Two arms hold an ultrasonic wedge between them so that it can tilt and lie flat on a pipe. Design one arm that serves at either end and in either probe holder; 600 a year.

Datum: the outer edge of a cross bar, at its mid-height.

- The bar is 10 mm high. One M3 screw comes through it and reaches 8 mm past the edge. The arm must not turn about that screw.
- The wedge's pivot, an M4 threaded button, is 48.5 mm out and 14 mm down.
- The wedge may tilt 25° each way, against 3 mm pins. From the pivot, its flat top is 11 mm up, with a usable edge 14 mm outward. Toward the bar, a sloping face passes 10 mm in and 7 mm up, and falls at 22°.
- One arm may have to carry the wedge's whole 22 N.
- The arm can be 7 mm thick at most.
- Water runs over it.

One screw can't stop rotation, so the arm's end is a shallow fork: two cheeks, 10.1 mm apart, reach 3 mm over the bar's edges.

The full load gives 22 N × 48.5 mm = 1.1 N m at the bar. The arm tips about the bar's corner, 5 mm from the screw, so the M3 sees about 213 N, or 42 MPa. The arm itself is 15 mm high and 6 mm thick there and hardly notices. Its outer end dips to bring the pivot down to the wedge.

The stop pins stand where the wedge's faces arrive at 25°. Turning those faces about the pivot puts one pin 7.4 mm outward and 17.2 mm up, the other 13 mm inward and 12.4 mm up. Every arm gets both holes, though one arm of a pair is enough for the pins; so there is only one part.

I mill it from 7075-T6 plate, because the fork's cheeks are only about 2.5 mm thick. It is anodised.

CAD program (CadQuery, mm):

```python
"""Yoke arm. The bar's outer edge, at mid-height, is at y = -30, z = 0; -y points outward, z up, and x = 0 is the middle of the arm's thickness."""

import math
import cadquery as cq

PITCH = {2.5: 0.45, 3: 0.5, 4: 0.7, 5: 0.8, 6: 1, 8: 1.25, 12: 1.5}
LEAD_IN = 0.3
STOP_PIN_D = 3
YOKE_Y = (-30, -22)
YOKE_ARM_T = 6
YOKE_REACH, WEDGE_DROP = 48.5, 14
WEDGE_Y = YOKE_Y[0] - YOKE_REACH
WEDGE_TOP = 11
PROBE_AT, PROBE_TILT = (10, 7), 22
WEDGE_SWING = 25


def turned(point, angle):
    a, b = point
    c, s = math.cos(math.radians(angle)), math.sin(math.radians(angle))
    return a * c - b * s, a * s + b * c


def wedge_stops():
    """Two pins in a yoke arm: the wedge's nose swings up against one, and its heel against the other."""
    nose = turned((-14, WEDGE_TOP + STOP_PIN_D / 2), -WEDGE_SWING)
    y, z = turned((7, STOP_PIN_D / 2), -PROBE_TILT)
    heel = turned((PROBE_AT[0] + y, PROBE_AT[1] + z), WEDGE_SWING)
    return [(WEDGE_Y + y, z - WEDGE_DROP) for y, z in (nose, heel)]


y0 = YOKE_Y[0]

# Corners of the arm: y, z, radius
corners = [
    (y0 + 3, 7.5, 1),
    (WEDGE_Y - 13, 7.5, 4),
    (WEDGE_Y - 5, -5 - WEDGE_DROP, 4.5),
    (WEDGE_Y + 3, -5 - WEDGE_DROP, 12),
    (y0 - 12, -7.5, 12),
    (y0 + 3, -7.5, 1),
]
arm = (
    cq.Workplane("YZ", origin=(-YOKE_ARM_T / 2, 0, 0))
    .polyline([(y, z) for y, z, r in corners])
    .close()
    .extrude(YOKE_ARM_T)
)
for y, z, r in corners:
    arm = arm.edges(cq.selectors.NearestToPointSelector((0, y, z))).fillet(r)

# Notch that fits over the bar
arm = arm.cut(cq.Workplane("XY").box(2 * YOKE_ARM_T, 5, 2 * 5.05).translate((0, y0 + 2.5, 0)))

# A blind thread, drilled two pitches deeper
bar_edge = cq.Workplane("XZ", origin=(0, y0, 0))
arm = arm.cut(bar_edge.circle(3 / 2).extrude(9))
arm = arm.cut(bar_edge.circle((3 - PITCH[3]) / 2).extrude(9 + 2 * PITCH[3]))

# Wedge pivot, and fitted bores for the stop pins with a lead-in at each mouth
pin_d = STOP_PIN_D - 0.02
result = (
    arm.copyWorkplane(cq.Workplane("YZ", origin=(YOKE_ARM_T / 2, 0, 0)))
    .pushPoints([(WEDGE_Y, -WEDGE_DROP)])
    .hole(4)
    .pushPoints(wedge_stops())
    .cskHole(pin_d, pin_d + 2 * LEAD_IN, 90)
)
```
